At the elbow of a desktop robot arm, one part must join servo, forearm and far-side pivot. Origin: the elbow axis at the arm's middle; x away from the wrist, y along the axis to the far side, z up.

- Servo: case x = −14.7 to 44.3, z = ±14.5, back end at y = 24. The lugs' rear faces are at y = −13.5, with M3 screws at x = −18.9 and 48.5, z = ±8.4. Stall torque 1.29 N m.
- Forearm: a 1.9 mm foot lies on top at z = 19.7, its hole pattern centred at x = −1.9, y = 0 (8 mm bore, four 2.3 mm holes on 16.7 mm), with two 2-56 × 6.35 mm screws from above at y = 0, and nuts below. Ahead of the part the forearm's leg turns down, its inner face at x = −23.5.
- Pivot: a 4-40 screw on the axis, its 1.5 mm head inside. A friction disc rubs at y = 27.6.
- A spring pulls 15 N at the rear lower lug screw.
- Plugs 2.5 mm thick pass above the servo, at y = 7.7 to 21.7.

Stay within 65 mm of the axis. Indoor use; 2,000 a year.

All three neighbours meet on flat faces at right angles, so one folded sheet does the job: 5052-H32, 1.52 mm thick, laser cut, bent and anodised. It has a floor, a back wall and two ears, and no tool of its own.

The ears stand behind the servo's lugs with 0.5 mm to spare at each end of the case. Torque reaches them as only 1,290 / 67.4 = 19 N at each end. Round reliefs beside the ears keep their bends from tearing the floor.

The floor's top is at 19.7 mm, which leaves 3.7 mm over the servo. The plugs pass there beside the forearm's two screws, whose ends reach 2.9 mm into it. Only 0.8 mm is left under a screw, so the forearm's hole at y = 8.35, over the plugs, stays empty. The wall leaves 2.1 mm behind the servo for the pivot's 1.5 mm head.

The floor carries three hole patterns at 16.7 mm pitch that share holes. The forearm fits the front one or, if it and the servo are both turned round, the rear one. On the middle one its leg would stand at x = −23.5 + 16.7 = −6.8, inside the servo's case. The wall has a pivot hole on either side of its middle, which lets the servo be turned end for end.

CAD program (FreeCAD, mm):

```python
"""Elbow bracket, drawn with its floor down. The origin is the brief's point x = 14.8, y = 0, z = 19.7; y runs as in the brief, x and z run the other way."""

import math

import FreeCAD as App
import Part
from FreeCAD import Vector

SHEET, BEND_R = 1.52, 1.6
PLATE = 3  # thickness of the polycarbonate friction disc
PATTERN_D, PATTERN_BORE, PATTERN_HOLE = 16.7, 8, 2.3
HOLE_4_40, HOLE_M3 = 3.1, 3.3


class LARGE:  # HS-755HB
    length, axis, down = 59, 14.7, 37.5
    lugs, pitch_x, pitch_y = 74.5, 67.4, 16.8
    spline_top = 15.4


class SMALL_HORN:
    web = 1.7


class ELBOW_HOLDER:
    servo = LARGE
    height, room, patterns = 19.7, 2.1, 3
    wall_length, wall_over = 58, 13
    lip, ear_beyond = 13.8, -0.4
    tab_y, tab_holes = 11, (0,)


EAR_PLAY, EAR_OVER, RELIEF, TAB_HOLE, HOLDER_CORNER = 0.5, 4.5, 2.6, 3.7, 2


class UPPER_FORK:
    holder, horn, across = ELBOW_HOLDER, SMALL_HORN, PLATE


def case_middle(servo):
    return servo.length / 2 - servo.axis


def horn_face(fork):
    """Height of the horn's outer face above the servo's lugs."""
    return fork.holder.servo.spline_top + fork.horn.web


def fork_half(fork):
    """Half the outside width of the upper arm's fork, which spans the servo and its horn, this part's wall and the friction disc."""
    return (horn_face(fork) + fork.holder.servo.down + fork.holder.room + fork.across + 3 * SHEET) / 2


def lug_y(fork):
    return horn_face(fork) + SHEET - fork_half(fork)


def wall_y(fork):
    """Outer face of the servo bracket's back wall."""
    return fork_half(fork) - SHEET - fork.across


def pattern_xs(count):
    return [(k - (count - 1) / 2) * PATTERN_D for k in range(count)]


def hole(x, y, d):
    """A drill through a sheet that lies on the XY plane."""
    return Part.makeCylinder(d / 2, SHEET + 2, Vector(x, y, -1))


def pattern(count):
    """Drills for a row of hole patterns; neighbours share the hole between them."""
    xs = pattern_xs(count)
    holes = [hole(x, 0, PATTERN_BORE) for x in xs]
    holes += [hole(x, 0, PATTERN_HOLE) for x in pattern_xs(count + 1)]
    holes += [hole(x, y, PATTERN_HOLE) for x in xs for y in (-PATTERN_D / 2, PATTERN_D / 2)]
    return holes


def bend_section(toward, sheet=SHEET, radius=BEND_R):
    """A right-angled bend of the sheet that starts at the origin, runs toward +1 or -1 and turns up."""
    outer, s = radius + sheet, math.sqrt(0.5)

    def point(r, across, down):
        return Vector(0, toward * r * across, outer - r * down)

    edges = [
        Part.Arc(point(outer, 0, 1), point(outer, s, s), point(outer, 1, 0)).toShape(),
        Part.LineSegment(point(outer, 1, 0), point(radius, 1, 0)).toShape(),
        Part.Arc(point(radius, 1, 0), point(radius, s, s), point(radius, 0, 1)).toShape(),
        Part.LineSegment(point(radius, 0, 1), point(outer, 0, 1)).toShape(),
    ]
    return Part.Face(Part.Wire(edges))


def bend(toward, x, y, width):
    """A bend of the given width about x that starts at y."""
    return bend_section(toward).translated(Vector(x - width / 2, y, 0)).extrude(Vector(width, 0, 0))


def flange(width, length, corner):
    """A flange from the end of its bend at y = 0, with round corners at its free end."""
    x, c = width / 2, corner
    m = c * (1 - math.sqrt(0.5))
    a, b = Vector(-x, 0, 0), Vector(x, 0, 0)
    right, top_right = Vector(x, length - c, 0), Vector(x - c, length, 0)
    top_left, left = Vector(-x + c, length, 0), Vector(-x, length - c, 0)
    edges = [
        Part.LineSegment(a, b).toShape(),
        Part.LineSegment(b, right).toShape(),
        Part.Arc(right, Vector(x - m, length - m, 0), top_right).toShape(),
        Part.LineSegment(top_right, top_left).toShape(),
        Part.Arc(top_left, Vector(-x + m, length - m, 0), left).toShape(),
        Part.LineSegment(left, a).toShape(),
    ]
    return Part.Face(Part.Wire(edges)).extrude(Vector(0, 0, SHEET))


def upright(sheet, y):
    """Stand a flat sheet on the end of its bend, with its outer or inner +y face at y."""
    return sheet.rotated(Vector(0, 0, 0), Vector(1, 0, 0), 90).translated(Vector(0, y, SHEET + BEND_R))


def ear_span(holder):
    """Middle and width of an ear."""
    inner, outer = holder.servo.length / 2 + EAR_PLAY, holder.servo.lugs / 2 + holder.ear_beyond
    return (inner + outer) / 2, outer - inner


def holder_floor(fork):
    holder, (ear_x, ear_w) = fork.holder, ear_span(fork.holder)
    ear_bend, wall_bend = lug_y(fork) + SHEET + BEND_R, wall_y(fork) - SHEET - BEND_R
    lip = ear_x - ear_w / 2 - RELIEF
    floor = flange(2 * ear_x + ear_w, holder.tab_y - ear_bend, HOLDER_CORNER).translated(Vector(0, ear_bend, 0))
    floor = floor.fuse(Part.makeBox(holder.wall_length, wall_bend - ear_bend, SHEET,
                                    Vector(-holder.wall_length / 2, ear_bend, 0))).removeSplitter()
    floor = floor.cut([hole(i * (lip + RELIEF / 2), ear_bend, RELIEF) for i in (-1, 1)])
    front = flange(2 * lip, ear_bend + holder.lip, HOLDER_CORNER / 2)
    front = front.rotated(Vector(0, 0, 0), Vector(0, 0, 1), 180).translated(Vector(0, ear_bend, 0))
    floor = floor.fuse(front).removeSplitter()
    tab_holes = [hole(i * (ear_x - 0.5), y, TAB_HOLE) for i in (-1, 1) for y in holder.tab_holes]
    return floor.cut(pattern(holder.patterns) + tab_holes)


def holder_wall(holder):
    axis = holder.height - SHEET - BEND_R
    wall = flange(holder.wall_length, axis + holder.wall_over, HOLDER_CORNER)
    return wall.cut([hole(i * case_middle(holder.servo), axis, HOLE_4_40) for i in (-1, 1)])


def holder_ear(holder, side):
    axis, (ear_x, ear_w) = holder.height - SHEET - BEND_R, ear_span(holder)
    pitch_x, pitch_y = holder.servo.pitch_x, holder.servo.pitch_y
    ear = flange(ear_w, axis + pitch_y / 2 + EAR_OVER, HOLDER_CORNER).translated(Vector(side * ear_x, 0, 0))
    return ear.cut([hole(side * pitch_x / 2, axis + j * pitch_y / 2, HOLE_M3) for j in (-1, 1)])


fork = UPPER_FORK

holder, (ear_x, ear_w), rise = fork.holder, ear_span(fork.holder), SHEET + BEND_R
parts = [
    bend(1, 0, wall_y(fork) - rise, holder.wall_length),
    upright(holder_wall(holder), wall_y(fork)),
]
for side in (-1, 1):
    parts.append(bend(-1, side * ear_x, lug_y(fork) + rise, ear_w))
    parts.append(upright(holder_ear(holder, side), lug_y(fork) + SHEET))
bracket = holder_floor(fork).multiFuse(parts).removeSplitter()

result = bracket
Part.show(result)
```
